A drone's frame is two flat aluminium plates, each 1.5 mm thick, with 42 mm between their facing sides. I need the part that closes the gap along each flank and keeps the plates from sliding over each other.

Take the middle of the flank as datum. A landing leg pushes up there with 0.8 kN in a hard landing, and the load runs half forward and half aft to the arm roots. The arm roots come to within 119 mm of the datum at both ends. The plates may be slotted anywhere between, 150 mm out from the aircraft's centre line.

The outer face is in the open, in rain and sun, and it is seen. We build 120 aircraft a year with two flanks each.

Each half of the panel carries 0.4 kN of shear over a height of 41.8 mm. In 0.8 mm sheet that is 400 / (41.8 x 0.8) = 12 MPa, so thin 5052 is enough, and it stands up to weather. It is laser-cut flat, with no bends.

The panel is 234 mm long, which clears the arm roots by 2 mm at each end. Its height leaves 0.1 mm at each plate for epoxy. The bond runs along the whole edge, because a few screws would load so thin a sheet at points.

Two tabs on each long edge, 20 mm wide and 60 mm either side of the middle, drop into slots in the plates and hold the panel in place while the epoxy sets. Their corners are bevelled to find the slots. The faces are painted, but the long edges and tabs are masked so that the epoxy grips bare metal. The edge bond also sees about 12 MPa and should be tested.

The model, in OpenSCAD:

```openscad
// Side panel.

$fn = 96;

GLUE = 0.1;
PLATE_T = 1.5;
FORK_H = 42;
TAB_LEAD = 0.7;
PANEL_HALF = 117;
PANEL_T = 0.8;
PANEL_TAB = 20;
PANEL_TAB_Y = 60;

eps = 0.01;
half = FORK_H / 2 - GLUE;

// The outline of a tab with a lead-in, above an edge.
module tab(width, edge) {
    tip = edge + PLATE_T - GLUE;
    polygon([
        [-width / 2, edge - eps],
        [width / 2, edge - eps],
        [width / 2, tip - TAB_LEAD],
        [width / 2 - TAB_LEAD, tip],
        [-width / 2 + TAB_LEAD, tip],
        [-width / 2, tip - TAB_LEAD]
    ]);
}

linear_extrude(PANEL_T) {
    square([2 * PANEL_HALF, 2 * half], center = true);
    for (x = [-PANEL_TAB_Y, PANEL_TAB_Y], s = [0, 1])
        translate([x, 0])
            mirror([0, s])
                tab(PANEL_TAB, half);
}
```
